At 10,000 rpm this impeller must move about 12 L/s of sea water for no more than 0.8 N m; starts reach 1.3 N m. It pushes forward with 125 N. Sand and weed will pass through it.

All in mm, with z aft from the shaft's thrust shoulder:
- Shaft: 8 diameter with a flat 3 from the axis. The shoulder is 9.4 across and has a small root radius. Seen from aft, the shaft turns clockwise to drive ahead.
- Pump bore: 60.6 at z = -2, opening aft by 0.52° a side.
- Ahead: a fixed nose, 27 across, ends at z = -3.5.
- Behind: a clamping collar, 20 across, bears at z = 28. The fixed hub after it starts at z = 39 and is 23.6 across.

It is a wearing piece, changed by hand. Yearly quantity: 3,000.

The flow sets pitch and hub. With a 60 mm diameter, a 24 mm hub and a 40 mm pitch, the ideal flow is 2,375 mm² x 40 mm x 167 rev/s = 15.8 L/s, so 12 L/s allows for slip. The hub carries on the line of the fixed one behind.

- PA6-GF30, injection moulded, makes a cheap spare that doesn't corrode.
- Each of the three blades sweeps 112° of its 120°. They don't overlap, so the mould opens along the axis without slides.
- Measured along the axis, blades are 2.8 mm thick at the middle of the root, and thin toward the tip and both edges. The tips clear the bore by 0.4 to 0.5 mm.
- The hub is cored from both ends to keep its walls even.
- The D-shaped bore is moulded small and broached to size. At 1.3 N m the flat sees about 20 MPa.
- A countersink clears the shoulder's root; the ring left takes the thrust at about 10 MPa.

The part in CadQuery (millimetres):

```python
"""Impeller. The shaft's thrust shoulder lies at z = 182 here, and z runs aft."""

import math
import cadquery as cq

IMPELLER_Z, IMPELLER_L, IMPELLER_R, HUB_R = 182, 28, 30, 12
BLADES, BLADE_Z, BLADE_PITCH, BLADE_SWEEP, BLADE_T = 3, 189, 40, 112, 2.8
IMPELLER_BORE = 8
SHAFT_FLAT = 3


def tan(angle):
    return math.tan(math.radians(angle))


def polar(radius, angle):
    return radius * math.cos(math.radians(angle)), radius * math.sin(math.radians(angle))


def turned(*profile):
    """A body of revolution about z from (radius, z) points."""
    return cq.Workplane("XZ").polyline(profile).close().revolve(360, (0, 0, 0), (0, 1, 0))


def pin(d, start, end, draft=0):
    """A round pin of diameter d at height start, which narrows toward end by the draft."""
    return turned((0, start), (d / 2, start), (d / 2 - abs(end - start) * tan(draft), end), (0, end))


def lofted(wires):
    """A smooth solid through the wires; it is lofted about its first point, which keeps its first seam true."""
    start = wires[0].Edges()[0].startPoint()
    return cq.Solid.makeLoft([wire.translate(start * -1) for wire in wires]).translate(start)


def blade_height(angle):
    return BLADE_Z + BLADE_PITCH * angle / 360


def helical(section, angles):
    """A solid through sections in planes through the axis; section(angle) gives their (radius, z) corners."""
    return lofted([
        cq.Wire.makePolygon([cq.Vector(*polar(r, angle), z) for r, z in section(angle)], close=True)
        for angle in angles
    ])


def around(solid):
    """The solid, once for each blade, spaced evenly about z."""
    return cq.Workplane("XY").newObject(
        [solid.moved(cq.Location((0, 0, 0), (0, 0, 1), 360 * k / BLADES)) for k in range(BLADES)]
    )


def impeller_blank():
    end, pitch = IMPELLER_Z + IMPELLER_L, 360 / BLADES

    def rim(angle):  # drafted both ways from the blade's root
        z = blade_height(angle)
        return [
            (HUB_R - 3.5, IMPELLER_Z),
            (HUB_R - (z - IMPELLER_Z) * tan(0.6), IMPELLER_Z),
            (HUB_R, z),
            (HUB_R - (end - z) * tan(0.6), end),
            (HUB_R - 3.5, end),
        ]

    def blade(angle):
        z, t = blade_height(angle), BLADE_T / 2 * (1 - 0.55 * ((2 * angle - pitch) / BLADE_SWEEP) ** 2)
        return [
            (HUB_R - 1, z - t),
            (IMPELLER_R + 0.5, z - t * 0.75),
            (IMPELLER_R + 0.5, z + t * 0.75),
            (HUB_R - 1, z + t),
        ]

    return (
        around(helical(blade, [pitch / 2 + BLADE_SWEEP * k / 12 for k in range(-6, 7)]))
        .combine()
        .intersect(pin(2 * IMPELLER_R, IMPELLER_Z, end))
        .union(around(helical(rim, [pitch * k / 12 for k in range(13)])))
        .union(pin(2 * HUB_R - 5, IMPELLER_Z, end))
        # cored between boss and rim
        .cut(turned((7, IMPELLER_Z + 18), (HUB_R - 2.8, IMPELLER_Z + 18), (HUB_R - 2.6, IMPELLER_Z - 1), (6.8, IMPELLER_Z - 1)))
        .cut(turned((7, end - 7.5), (HUB_R - 2.8, end - 7.5), (HUB_R - 2.7, end + 1), (6.9, end + 1)))
        # clears the root of the shoulder that takes the thrust
        .cut(pin(IMPELLER_BORE + 1.3, IMPELLER_Z - 0.4, IMPELLER_Z + 1.8, 45))
    )


def impeller_bore(play=0.03):
    radius, flat = IMPELLER_BORE / 2 + play, SHAFT_FLAT + play
    x = math.sqrt(radius**2 - flat**2)
    return (
        cq.Workplane("XY", origin=(0, 0, IMPELLER_Z - 1))
        .moveTo(-x, flat)
        .threePointArc((0, -radius), (x, flat))
        .close()
        .extrude(IMPELLER_L + 2)
    )


result = impeller_blank().cut(impeller_bore())
```
